- A toy dog's nose, in its own colour, at the tip of the muzzle.
- It sits in a pocket of the face, about 20 mm wide and 13 mm high, rounded, with a flat floor. Just inside the middle of its top edge the floor has a dent, 3.2 × 2 mm and 0.7 mm deep, for the vestige of the nose's gate. The muzzle's surface stands 1 to 5 mm above that floor, least at the top.
- The floor is 1.8 mm thick. It has one 2.4 mm hole, 5.5 mm below the pocket's top edge, for a 2.2 × 8 tapping screw from inside the head.
- A child will pull at it: 90 N straight forward. It must neither come off nor offer a sharp edge.
- Yearly need: 100,000.

A solvent bond on the rim's 70 mm² or so would bear the 90 N at 1.3 MPa, but a poor one doesn't show. A clip would need an opening in the floor, and the pocket already offers a screw from inside. So the nose is a hollow ABS cap with one boss in it, moulded in its final colour.

The screw passes 1.8 mm of floor and has 6.2 mm left for the nose. The boss is 4.3 mm across with a 1.8 mm pilot, about 12 mm² of section, so the pull makes 7.5 MPa in it. It runs from the seat into the front wall, and the cap is 8.8 mm deep to give the screw its full length.

The walls are 1 to 2 mm thick, and the front 1.5 mm. A solid nose would sink in the middle and take long to cool. The gate lies at the top of the rim, over the dent, so that its vestige can't hold the nose off the floor.

The outline follows the pocket with 0.1 mm clearance, which also stops it from turning on its single screw. The rim lies below the muzzle's surface, so nails find no edge. From there the shape rounds off to the front, with its lower edge brought slightly forward.

CAD program (build123d, mm):

```python
"""Nose. The origin is the middle of the head, x forward and z up: the pocket's floor lies at x = 42.5, its top edge at z = 3.7."""

import math
from build123d import *

DRAFT = 0.8
PIN_DRAFT = 0.6
PILOT_R = 0.9
BOSS_R = 2.15
NOSE = [(0, 3.6), (5.4, 3.2), (9.2, 1.8), (9.9, -1.3), (7.8, -5.4), (4.1, -8.3), (0, -9.3)]  # y, z
NOSE_X, NOSE_H, NOSE_MIDDLE = 42.5, 8.8, -1.8
Z = Vector(0, 0, 1)
AHEAD = Plane.YZ.location  # features of the head are drawn with z forward


def rod(r, z0, z1, at=(0, 0), draft=0.0):
    """A round post or hole along z, of radius r at z0, that widens toward z1 by its draft."""
    plane = Plane((*at, z0), z_dir=(0, 0, math.copysign(1, z1 - z0)))
    return Solid.make_cone(r, r + abs(z1 - z0) * math.tan(math.radians(draft)), abs(z1 - z0), plane) if draft else Solid.make_cylinder(r, abs(z1 - z0), plane)


def turned(points):
    """A body of revolution about z from its half section (r, z)."""
    return Solid.revolve(Face(Wire.make_polygon([(r, 0, z) for r, z in points])), 360, Axis.Z)


def pilot(at, z0, z1, r=PILOT_R):
    """The tapering hole for a thread-forming screw, with its lead-in at z0."""
    way, end = math.copysign(1, z1 - z0), r - abs(z1 - z0) * math.tan(math.radians(PIN_DRAFT))
    return Pos(*at) * turned([(0, z0 - way * 0.05), (r + 0.3, z0 - way * 0.05), (r, z0 + way * 0.35), (end, z1), (0, z1)])


def loop(points):
    """A smooth closed line through points."""
    return Wire([Edge.make_spline([Vector(p) for p in points], periodic=True, parameters=list(range(len(points) + 1)))])


def both_sides(half, across=0):
    """The whole of a symmetric outline that starts and ends on its middle line."""
    return [*half, *(tuple(-v if k == across else v for k, v in enumerate(p)) for p in half[-2:0:-1])]


def spaced(points, count):
    """A closed outline as count points at even steps, taken from the middle one of three laps."""
    line = Edge.make_spline([Vector(p) for p in [*points * 3, points[0]]])
    return [line.position_at((1 + k / count) / 3) for k in range(count)]


def drawn_in(ring, by):
    """An anticlockwise outline, moved inward."""
    return [p + Z.cross(ring[(k + 1) % len(ring)] - ring[k - 1]).normalized() * by for k, p in enumerate(ring)]


def nose_ring(x, size=1.0, grow=0.0, lean=0.0):
    """The nose's outline at x, scaled about its middle and then moved outward; lean brings its lower edge forward."""
    middle = Vector(0, NOSE_MIDDLE)
    return AHEAD * loop([p + Z * (x - lean * (p.Y - NOSE_MIDDLE)) for p in drawn_in([middle + (p - middle) * size for p in spaced(both_sides(NOSE)[::-1], 24)], -grow)])


def nose_body(inset=0.0):
    steps = [(-1 * bool(inset), 1), (1.8, 0.992), (3.6, 0.975), (5.3, 0.92), (6.7, 0.81), (7.7, 0.65), (8.3, 0.46), (8.65, 0.26), (NOSE_H, 0.06)]  # height, size
    return Solid.make_loft([nose_ring(NOSE_X + x * (1 - inset / NOSE_H), size * (1 - inset / 7.5), lean=0.03 * max(x, 0)) for x, size in steps])


with BuildPart() as nose:
    add(nose_body())
    add(nose_body(1.5), mode=Mode.SUBTRACT)
    add(AHEAD * rod(BOSS_R, NOSE_X, NOSE_X + NOSE_H - 1.2, (0, NOSE_MIDDLE), DRAFT))
    add(AHEAD * pilot((0, NOSE_MIDDLE), NOSE_X, NOSE_X + NOSE_H - 1.5), mode=Mode.SUBTRACT)

result = nose.part
```
